- Closes a small gearbox for a floor robot's side brush and carries its motor on top.
- Datum: motor axis, x toward the brush; z 0 is the gearbox's rim, where this part sits.
- Motor: 32 mm across, 38 g, face down, boss 8 mm wide and 1.5 high, two M2 threads at y ±8.5.
- Rim: a hull round radius 13.2 at x 0 and radius 17 at x 33, with ears for 2.2 mm screws at (−6, 19), (26, 20) and (26, −20).
- Idler: 2 mm pin at x 15.5, reaching z 2. The gear's web lies at z −1.2 and may carry a moulding stub up to 1.4 mm high, 5.5 mm from the pin.
- Brush shaft: acetal, 6.5 mm, at x 33, reaching z 2, side load up to 5 N.
- Quantity: 60,000 a year.

A flat plate is enough: one 2 mm nylon moulding with the rim's outline, which locates motor, pin and shaft from a single tool.

The motor's boss enters a hole of 8.1 mm, which centres the pinion on the gears. Its M2 screws come from below through 2.2 mm holes. The pin's free end sits in a 2 mm hole, so the idler is held at both ends.

The brush shaft runs directly in a 6.7 mm hole. At 5 N over 6.5 × 2 mm the pressure is 0.4 MPa, far too little to call for a bush, and acetal runs well on nylon.

A stub of 1.4 mm on the idler would scrape a flat underside, which is only 1.2 mm above the web. A ring-shaped pocket 0.5 mm deep, between radii of 4 and 7 mm round the pin, gives it 1.7 mm. Three holes of 2.6 mm in the ears pass the gearbox screws.

The model, in build123d:

```python
"""Brush lid. Here z counts from the floor under the robot: the gearbox's rim, z 0 in the brief, is at 33.5."""

import math
from build123d import *

ADD = Mode.ADD
CUT = Mode.SUBTRACT
SIDES = (-1, 1)  # signs of y
DRAFT = 0.6
GATE_RELIEF = 0.5
WEB_GATE_R = 5.5
SMALL_CLEAR = 2.6
TOP = 72
PINION_TEETH = 12
FINE = 0.5
BRUSH_IDLER_TEETH, BRUSH_TEETH = 50, 58
BRUSH_IDLER_X = FINE * (PINION_TEETH + BRUSH_IDLER_TEETH) / 2
BRUSH_OUT_X = BRUSH_IDLER_X + FINE * (PINION_TEETH + BRUSH_TEETH) / 2
BRUSH_LID_Z = 33.5
BRUSH_MOTOR_Z = 35.5
BRUSH_EARS = [(-6, 19), (26, 20), (26, -20)]


def polar(r, angle, centre=(0, 0)):
    return centre[0] + r * math.cos(math.radians(angle)), centre[1] + r * math.sin(math.radians(angle))


def both(*points):
    """Each point at -y and at +y."""
    return [(p[0], side * p[1], *p[2:]) for p in points for side in SIDES]


def discs(d, *centres):
    with BuildSketch() as sketch:
        with Locations(*[c[:2] for c in centres or [(0, 0)]]):
            Circle(d / 2)
    return sketch.sketch


def union(*sketches):
    with BuildSketch() as sketch:
        add(list(sketches))
    return sketch.sketch


def hull(*circles):
    """The outline round circles (x, y, radius), given anticlockwise."""
    following = circles[1:] + circles[:1]
    normals = [math.degrees(math.atan2(b[1] - a[1], b[0] - a[0]) - math.acos((a[2] - b[2]) / math.dist(a[:2], b[:2]))) for a, b in zip(circles, following)]
    with BuildSketch() as sketch:
        with BuildLine():
            for k, (a, b) in enumerate(zip(circles, following)):
                start, turn = normals[k - 1], (normals[k] - normals[k - 1]) % 360
                ThreePointArc(*[polar(a[2], start + turn * t, a) for t in (0, 0.5, 1)])
                Line(polar(a[2], normals[k], a), polar(b[2], normals[k], b))
        make_face()
    return sketch.sketch


def rise(sketch, z0, z1, mode=ADD, lean=DRAFT, on=Plane.XY, blend=0):
    """Extrudes a sketch from z0 to z1; it narrows on the way by the draft, and blend rounds its edges at z1."""
    way, solids = math.copysign(1, z1 - z0), []
    for face in sketch.faces():
        with BuildPart() as prism:
            extrude(face.moved(Location((0, 0, z0))), abs(z1 - z0), dir=(0, 0, way))
            if lean:
                walls = [f for f in prism.faces() if abs(f.normal_at().Z) < 0.5]
                draft(walls, Plane((0, 0, z0), z_dir=(0, 0, way)), lean)
            if blend:
                fillet(prism.edges().filter_by_position(Axis.Z, z1 - 0.01, z1 + 0.01), blend)
        solids.append(on * prism.part)
    add(solids, mode=mode, clean=False)


def bore(d, centres, z0, z1, on=Plane.XY):
    rise(discs(d, *centres), z0, z1, CUT, 0, on)


def brush_plan(by=0):
    return hull((0, 0, 13.2 + by), (BRUSH_OUT_X, 0, 17 + by))


def brush_flange():
    return brush_plan() + union(*[hull((x, y, 3), (x / 2 if x < 0 else x, y / 2, 4.5)) for x, y in BRUSH_EARS])


with BuildPart() as lid:
    rise(brush_flange(), BRUSH_LID_Z, BRUSH_MOTOR_Z, lean=0)
    bore(8.1, [(0, 0)], 0, TOP)
    bore(2.2, both((0, 8.5)), 0, TOP)
    bore(2, [(BRUSH_IDLER_X, 0)], 0, TOP)
    rise(discs(2 * WEB_GATE_R + 3, (BRUSH_IDLER_X, 0)) - discs(2 * WEB_GATE_R - 3, (BRUSH_IDLER_X, 0)), BRUSH_LID_Z, BRUSH_LID_Z + GATE_RELIEF, CUT)  # clears the idler's gate
    bore(6.7, [(BRUSH_OUT_X, 0)], 0, TOP)
    bore(SMALL_CLEAR, BRUSH_EARS, 0, TOP)

result = lid.part
```
